An oil line leads from a valve block to the rod side of a lifting cylinder. This piece lets oil in freely but meters it on its way out, so that a pulling load cannot outrun the pump.

Requirements, measured from the block's outer face:
- It lies in a bore of 6 mm, 8.4 mm deep, which goes on as a 4 mm bore with a square edge.
- A flat pad closes the 6 mm bore. A recess 15 mm across and 1.55 mm deep round its mouth leads to the cylinder.
- Out: at most 20.5 cm³/s with 1.25 MPa across it, and at most 0.6 MPa at 12 cm³/s.
- In: 27 cm³/s with little loss.
- Mineral oil of 870 kg/m³, up to 10 MPa. 6,000 a year.

The two outflow limits nearly fix the hole. With a discharge coefficient of 0.7, an orifice of 0.8 mm passes 19 cm³/s at 1.25 MPa and takes 0.5 MPa at 12 cm³/s. At 0.9 mm the first limit fails, at 0.7 mm the second.

For free flow inward, the whole piece moves. It is a loose hexagon, 5 mm across flats and 8 mm long, with a 90° cone on its nose. Outgoing oil seats the cone on the 4 mm edge. Incoming oil lifts it 1.2 mm against the pad and passes the flats, which leave 6.6 mm² in the 6 mm bore. The seat's 4 mm circle lies inside the flats' 5 mm, so the cone is whole where it seals.

A 2.5 mm hole from the back leaves only a short length for the small drill. Free-cutting hexagon bar gives the flats without milling, so turning and drilling finish the piece.

The model, in FreeCAD:

```python
"""Rod restrictor.

z runs from the nose's tip toward the pad; with the cone seated, the block's outer face lies at z = 9.2.
"""

import math
import FreeCAD as App
import Part
from FreeCAD import Vector

POINT = 140  # drill point
ROD_ORIFICE = 0.8
RESTRICTOR_HEX = 5
RESTRICTOR_L = 8
RESTRICTOR_NOSE = 2.4
RESTRICTOR_BORE = (2.5, 6)
RESTRICTOR_OUTSIDE = [(RESTRICTOR_NOSE, 0), (6.2, (6.2 - RESTRICTOR_NOSE) / 2), (6.2, RESTRICTOR_L - 0.7), (4.8, RESTRICTOR_L)]


def half_section(outline):
    """The face between an outline's points, to revolve about the plane's upright axis."""
    points = [Vector(d / 2, 0, z) for d, z in outline]
    return Part.Face(Part.makePolygon(points + points[:1]))


def solid(outline):
    """An outline closed through the axis."""
    return [(0, outline[0][1]), *outline, (0, outline[-1][1])]


def point_length(d, angle=POINT):
    return d / 2 / math.tan(math.radians(angle / 2))


def stepped_hole(steps, pointed=()):
    """Steps down from the surface; those whose diameter is in pointed end in the drill's cone."""
    outline, level = [], 0
    for (d, depth), (next_d, _) in zip(steps, [*steps[1:], (0, 0)]):
        outline += [(d, level), (d, -depth)]
        level = -depth - (point_length(d - next_d) if d in pointed else 0)
    face = half_section([(0, 0), *outline, (0, level)])
    return face.revolve(Vector(0, 0, 0), Vector(0, 0, 1), 360)


def hexagon(across):
    radius = across / 2 / math.cos(math.radians(30))
    corners = [Vector(radius * math.cos(math.radians(a)), radius * math.sin(math.radians(a)), 0) for a in range(0, 360, 60)]
    return Part.Face(Part.makePolygon(corners + corners[:1]))


orifice = ROD_ORIFICE

part = half_section(solid(RESTRICTOR_OUTSIDE)).revolve(Vector(0, 0, 0), Vector(0, 0, 1), 360)
part = part.common(hexagon(RESTRICTOR_HEX).extrude(Vector(0, 0, RESTRICTOR_L)))
hole = stepped_hole([RESTRICTOR_BORE, (orifice, RESTRICTOR_L)], RESTRICTOR_BORE[:1])
part = part.cut(hole.translated(Vector(0, 0, RESTRICTOR_L)))

result = part.removeSplitter()
Part.show(result)
```
